A curved 20 mm round bar presses lightly on the top of a case while its flaps are folded. One end is fixed to a side plate. Near its bend it needs a second hold, on a fixed 25 mm round cross member that runs parallel to it. From the cross member's axis, the guide bar's axis is 48 mm higher and 36 mm to one side. The guide bar is straight from its fixed end to the bend, and both bars can be pushed in endways before assembly. The case may lift the guide with 50 N at 200 mm from the guide bar's axis. Fitters want to slide and turn the link to line the guide up, then lock it. Only 20 are made a year.

The two axes are √(48² + 36²) = 60 mm apart, so the link is a plain slotted shape with two bores at that distance. It is 102 by 42 mm and 25 mm thick, milled from aluminium. 

The bars go in endways, so the bores can stay closed and no split clamp is needed. They are 25.2 and 20.2 mm: loose enough for plain bar, and for sliding and turning during set-up.

One M6 set screw locks each bar. The lift of 50 N at 200 mm is 10 Nm, or 1,000 N at the surface of the 20 mm bar. The fixed far end of the guide helps to hold it. The 42 mm width leaves 8.4 mm of wall for the thread at the larger bore and 10.9 mm at the smaller. Without these threads nothing would lock the bars, so two M6 holes run in from one long side, midway in the 25 mm thickness, one straight into each bore.

CAD program (FreeCAD, mm):

```python
"""Entry link."""

import FreeCAD as App
import Part
from FreeCAD import Vector

X, Y, Z = Vector(1, 0, 0), Vector(0, 1, 0), Vector(0, 0, 1)
ENTRY_TIE, ENTRY_BAR, ENTRY_LINK = (2041, 1224), (2005, 1272), (60, 25)  # in the machine: y and z of the two bars' axes; the link's place along the bars, and its thickness


def slot(width, a, b):
    r = width / 2
    along = (b - a).normalize()
    side = Z.cross(along)
    return Part.Face(Part.Wire([
        Part.LineSegment(a - side * r, b - side * r).toShape(),
        Part.Arc(b - side * r, b + along * r, b + side * r).toShape(),
        Part.LineSegment(b + side * r, a + side * r).toShape(),
        Part.Arc(a + side * r, a - along * r, a - side * r).toShape(),
    ]))


def screw_holes(part, piece):
    """Drills the screw holes that HOLES lists for a piece."""
    for mouth, inward, d, depth in HOLES[piece]:
        part = part.cut(Part.makeCylinder(d / 2, depth, mouth, inward))
    return part


def make_entry_link():
    """Carries the entry guide on the round cross member. Drawn lying flat: z is the cross member's axis, and the guide's bore lies toward +x."""
    reach = (Vector(*ENTRY_BAR) - Vector(*ENTRY_TIE)).Length
    part = slot(42, Vector(0, 0, 0), X * reach).extrude(Z * ENTRY_LINK[1])
    part = part.cut(Part.makeCylinder(25.2 / 2, ENTRY_LINK[1]))
    part = part.cut(Part.makeCylinder(20.2 / 2, ENTRY_LINK[1], X * reach))
    return screw_holes(part, "Entry link")


HOLES = {"Entry link": [  # M6 for the set screws, each into its bore: mouth, direction, diameter, depth
    (Vector(0, -21, 12.5), Y, 6, 10.5),
    (Vector(60, -21, 12.5), Y, 6, 13),
]}

result = make_entry_link()
Part.show(result)
```
